In a tube shaker this spindle turns at up to 2,500 rpm and drives a tray round a 3.6 mm circle through a 6202 bearing (15 × 35 × 11). Heights count from the lower face of its lower bearing: a 6203 (bore 17) at 0 to 12 mm, a 6204 (bore 20) at 26 to 40, a pulley of bore 25 at 41 to 57, a counterweight plate of bore 20.4 at 62 to 70, the 6202 at 77.5 to 88.5, and a second weight of bore 15 at −13 to −3. The tray's floor lies at 92 and the base at −15. The tray pulls with up to 700 N and the counterweight with 404 N the other way. The counterweight's two M4 screws stand 15.5 mm to either side of the neck's axis and 5 mm beyond it, seen from the spindle's axis; pulley and lower weight are held by set screws, which meet the spindle at 44.5 and −8 mm on the side opposite the crank; the pulley has a second one at the same height, a quarter turn on, which bears on the round shaft. We need 2,000 a year.

Spindle and crank are one piece of stainless 303, so no joint can slip and change the throw. It is turned from bar; the neck and journal are then cut in jaws offset by 1.8 mm, half the circle.

Everything below the hub goes on from below, so the diameters fall in that order: 25, 20, 17 and 15 mm. The step at 40 mm locates the upper bearing, and a circlip groove under the lower one holds the spindle down.

The hub, 42 mm wide and 5 mm thick, stops the pulley and takes two M4 screws for the counterweight, which drops over the 20 mm neck. The neck's end is the shoulder for the crank bearing, and a second circlip closes it.

Bearing seats are 0.01 mm over size. Two flats, 0.5 mm deep, take a set screw each. Strength isn't critical: even if the 17 mm section took the whole moment at the upper bearing, (700 × 50 − 404 × 33) / 482 mm³ gives 45 MPa.

The part in build123d (millimetres):

```python
"""Eccentric. The spindle, drawn at its height above the bench: the lower bearing's lower face, the brief's zero, is at z = 40. Neck and journal lie THROW off its axis, toward -Y."""

from build123d import *

THROW = 1.8  # half the orbit
FLAT_DEEP = 0.5
SLIP = 0.02
BELT_Z = 92.5
SPINDLE_PULLEY = (72, 25, 36)
PULLEY_HUB = 7
PULLEY_FACE = 7
PULLEY_FLANGE = 1
PULLEY_DOWN = PULLEY_HUB + PULLEY_FLANGE + PULLEY_FACE / 2  # from the belt's middle to the hub's end
UPPER_BEARING, UPPER_Z, LOWER_BEARING, LOWER_Z = (20, 47, 14), 66, (17, 40, 12), 40  # 6204 and 6203, shielded, clearance C4
SHAFT_FIT = 0.01
SPINDLE_GROOVE = (16.2, 1.1)
HUB_D = 42
HUB_H = 5
HUB_Z = 97
NECK_D = 20
TAIL_D = 15
TAIL_Z = 27
WEIGHT_SCREW = (15.5, -5)
LOWER_T = 10
BEARING_BORE = 15
BEARING_W = 11
BEARING_Z = 117.5
SHAFT_GROOVE = (14.3, 1.1)
JOURNAL_END = 2.5
EDGE = 0.5
UP, DOWN = (Align.CENTER, Align.CENTER, Align.MIN), (Align.CENTER, Align.CENTER, Align.MAX)
WEIGHT_HOLES = [(side * WEIGHT_SCREW[0], WEIGHT_SCREW[1]) for side in (-1, 1)]
SPINDLE_STEPS = [(TAIL_D - SLIP, TAIL_Z), (LOWER_BEARING[0] + SHAFT_FIT, TAIL_Z + LOWER_T), (UPPER_BEARING[0] + SHAFT_FIT, UPPER_Z - 1),
                 (SPINDLE_PULLEY[1] - SLIP, UPPER_Z + UPPER_BEARING[2])]  # diameter, and the height at which it begins
SPINDLE_FLATS = [(TAIL_D / 2 - FLAT_DEEP, TAIL_Z + LOWER_T / 2), (SPINDLE_PULLEY[1] / 2 - FLAT_DEEP, BELT_Z - PULLEY_DOWN + PULLEY_HUB / 2)]  # from the axis, and height
JOURNAL_D, JOURNAL_TOP, FLAT_W = BEARING_BORE + SHAFT_FIT, BEARING_Z + BEARING_W + JOURNAL_END, 6


def make_ring(bore, outside, high, align=UP):
    with BuildPart() as ring:
        Cylinder(outside / 2, high, align=align)
        Hole(bore / 2)
    return ring.part


with BuildPart() as eccentric:
    with Locations((0, 0, HUB_Z)):
        Cylinder(HUB_D / 2, HUB_H, align=UP)
    for d, z in SPINDLE_STEPS[::-1]:
        with Locations((0, 0, HUB_Z)):
            Cylinder(d / 2, HUB_Z - z, align=DOWN)
        chamfer(eccentric.edges().sort_by(Axis.Z)[0], EDGE)
    with Locations((0, -THROW, HUB_Z)):
        Cylinder(NECK_D / 2, BEARING_Z - HUB_Z, align=UP)
        Cylinder(JOURNAL_D / 2, JOURNAL_TOP - HUB_Z, align=UP)
    chamfer(eccentric.edges().sort_by(Axis.Z)[-1], EDGE)
    add(Pos(0, -THROW, BEARING_Z + BEARING_W) * make_ring(SHAFT_GROOVE[0], NECK_D, SHAFT_GROOVE[1]), mode=Mode.SUBTRACT)
    add(Pos(0, 0, LOWER_Z) * make_ring(SPINDLE_GROOVE[0], NECK_D, SPINDLE_GROOVE[1], DOWN), mode=Mode.SUBTRACT)
    with Locations(*[(0, y, z) for y, z in SPINDLE_FLATS]):
        Box(HUB_D, 2 * FLAT_DEEP, FLAT_W, align=(Align.CENTER, Align.MIN, Align.CENTER), mode=Mode.SUBTRACT)
    with Locations(*[(x, y - THROW, HUB_Z + HUB_H) for x, y in WEIGHT_HOLES]):
        Hole(2, HUB_H)

result = eccentric.part
```
